On the back of a wearer's thigh, a 5 mm Bowden sheath ends in a nylon stop, and its 1.5 mm coated rope runs on to the calf. The sheath needs an end that a helper can seat and free by hand. Measured from the stop's seating face, the stop has an 8.5 mm bore, 16 mm deep, open along one side by a 2.5 mm slot for the rope. Behind the face lies a trough 11 mm wide, and a latch there closes 2.8 mm back, 4.2 mm from the axis.

The rope leaves through a ceramic eyelet with a shank 6 mm across and 6 long and an 8 mm rim. The sheath pushes with up to 120 N. Sweat and washing reach the part. Five are needed a year.

I crimp this end onto the sheath, so it must be a metal that deforms without cracking and does not rust: 304 stainless, turned from bar.

A 10 mm collar takes the thrust on the seating face. Outside the 8.5 mm bore it has about 20 mm², so 120 N press on the nylon with 6 MPa. The collar is 2.5 mm thick, which leaves the latch 0.3 mm to drop behind it.

The nose is 8 mm across and 16 long, and fills the bore with 0.5 mm of play so that it finds its way in by hand. Its tip has a 6.1 mm pocket for the eyelet. Behind the collar a sleeve of 6.4 mm outside and 5.2 inside leaves a 0.6 mm wall to crimp over 10 mm. The sheath bottoms level with the seating face, on the root of the nose. Its thrust passes back into the collar through the 1.4 mm wall round the pocket: 120 N on 29 mm² is 4 MPa, which is little for 304. A 2.5 mm bore joins the two pockets.

The part in FreeCAD (millimetres):

```python
"""Sheath ferrule. Crimped on the knee sheath, with the rope's eyelet in its nose; origin under the collar."""

import FreeCAD as App
import Part
from FreeCAD import Vector

LEAD_IN = 0.4
SHEATH_D = 5
CUP_PLAY = 0.1
ROPE_BORE = 2.5
KNEE_EYELET_D, KNEE_EYELET_LENGTH = 6, 6  # a rope's ceramic mouth
FERRULE_D, FERRULE_NOSE, COLLAR_D, COLLAR_L, CRIMP_D, CRIMP_L = 8, 16, 10, 2.5, 6.4, 10

nose = Part.makeCylinder(FERRULE_D / 2, FERRULE_NOSE, Vector(0, 0, -FERRULE_NOSE))
nose = nose.makeChamfer(LEAD_IN, [e for e in nose.Edges if abs(e.CenterOfMass.z + FERRULE_NOSE) < 1e-3])
collar = Part.makeCylinder(COLLAR_D / 2, COLLAR_L)
crimp = Part.makeCylinder(CRIMP_D / 2, COLLAR_L + CRIMP_L)
part = nose.multiFuse([collar, crimp]).removeSplitter()

bore = Part.makeCylinder(ROPE_BORE / 2, FERRULE_NOSE + COLLAR_L + CRIMP_L, Vector(0, 0, -FERRULE_NOSE))
socket = Part.makeCylinder(SHEATH_D / 2 + 0.1, CRIMP_L + COLLAR_L)  # takes a 5 mm Bowden sheath
cup = Part.makeCylinder((KNEE_EYELET_D + CUP_PLAY) / 2, KNEE_EYELET_LENGTH, Vector(0, 0, -FERRULE_NOSE))

result = part.cut(bore).cut(socket).cut(cup).removeSplitter()
Part.show(result)
```
